- Lets a plug-in switch box go onto its busway one way round only, by entering a slot in the busway's housing. Hooks carry the weight; this part has no working load.
- Datum: an M5 thread in the box's 1.5 steel back, on the inner face. Sizes in mm.
- The busway's slot is centred 18 below the thread and takes a tongue 12.5 x 3. The housing's face is 5 behind the box's outer face; 20 of engagement is wanted.
- The box's back has an opening 16 wide and 13 high, centred 13.5 below the thread.
- Inside, a plastic base begins 11 below the thread. A notch in its corner, 4 high, leaves room down to 21 below the thread and 7 toward the box's middle; its other side is open. A flange begins 20 above the thread.
- It is fitted from the front. 3,000 a year, indoors.

An angle of 3 mm DC01, 12.5 mm wide, does this job: the foot lies on the inside of the back and the finger passes out through the opening. It is laser-cut, bent once and zinc-plated.

- **Length.** The finger stands 25 mm out from the box. Less the 5 mm gap to the housing, that gives the 20 mm of engagement. Where the housing has no slot, it holds the box 20 mm off its seat.
- **Fitting from inside.** The finger goes out through the opening until the foot rests on the back above it. Only the screw keeps it there: without the screw, the angle can be tilted and drawn out through the opening.
- **One screw.** An M5 screw holds the foot. The opening leaves 1.75 mm on each side of the finger, so it can turn only a little about that screw. The 3 mm plate passes under the notch with 1 mm to spare.
- **Bend.** The inside radius is 4 mm.
- **Tip.** Its corners are cut 2 mm, which helps it find the slot while the fitter swings the box in.

CAD program (FreeCAD, mm):

```python
"""Polarising finger. Polarising finger: the unit goes on the busway one way only."""

import FreeCAD as App
import Part
from FreeCAD import Vector

SHEET, PLATE = 1.5, 3
FINGER_SCREW = (78, 442)
M5_CLEAR = 5.5
FINGER_Z, FINGER_W, FINGER_OUT = 424, 12.5, 25


def strip(points, thickness, inside_r):
    """Section of bent sheet whose middle line runs through the points."""
    start, corner, end = points  # one square bend
    u = (start - corner).normalize()
    v = (end - corner).normalize()
    half, outside_r = thickness / 2, inside_r + thickness
    centre = corner + (u + v) * (inside_r + half)
    diagonal = (u + v).normalize()

    inside = [start + v * half, centre - v * inside_r, centre - u * inside_r, end + u * half]
    outside = [end - u * half, centre - u * outside_r, centre - v * outside_r, start - v * half]
    edges = [
        Part.LineSegment(inside[0], inside[1]).toShape(),
        Part.Arc(inside[1], centre - diagonal * inside_r, inside[2]).toShape(),
        Part.LineSegment(inside[2], inside[3]).toShape(),
        Part.LineSegment(inside[3], outside[0]).toShape(),
        Part.LineSegment(outside[0], outside[1]).toShape(),
        Part.Arc(outside[1], centre - diagonal * outside_r, outside[2]).toShape(),
        Part.LineSegment(outside[2], outside[3]).toShape(),
        Part.LineSegment(outside[3], inside[0]).toShape(),
    ]
    return Part.Face(Part.Wire(edges))


mid, z = PLATE / 2, FINGER_Z - FINGER_SCREW[1]
x = -FINGER_W / 2
section = strip([Vector(x, 16, mid), Vector(x, z, mid), Vector(x, z, -FINGER_OUT - SHEET)], PLATE, 4)
finger = section.extrude(Vector(FINGER_W, 0, 0))

tip_edges = [
    e for e in finger.Edges
    if abs(e.CenterOfMass.z + FINGER_OUT + SHEET) < 0.01
    and abs(abs(e.CenterOfMass.x) - FINGER_W / 2) < 0.01
]
finger = finger.makeChamfer(2, tip_edges)
finger = finger.cut(Part.makeCylinder(M5_CLEAR / 2, PLATE + 2, Vector(0, 0, -1)))

result = finger
Part.show(result)
```
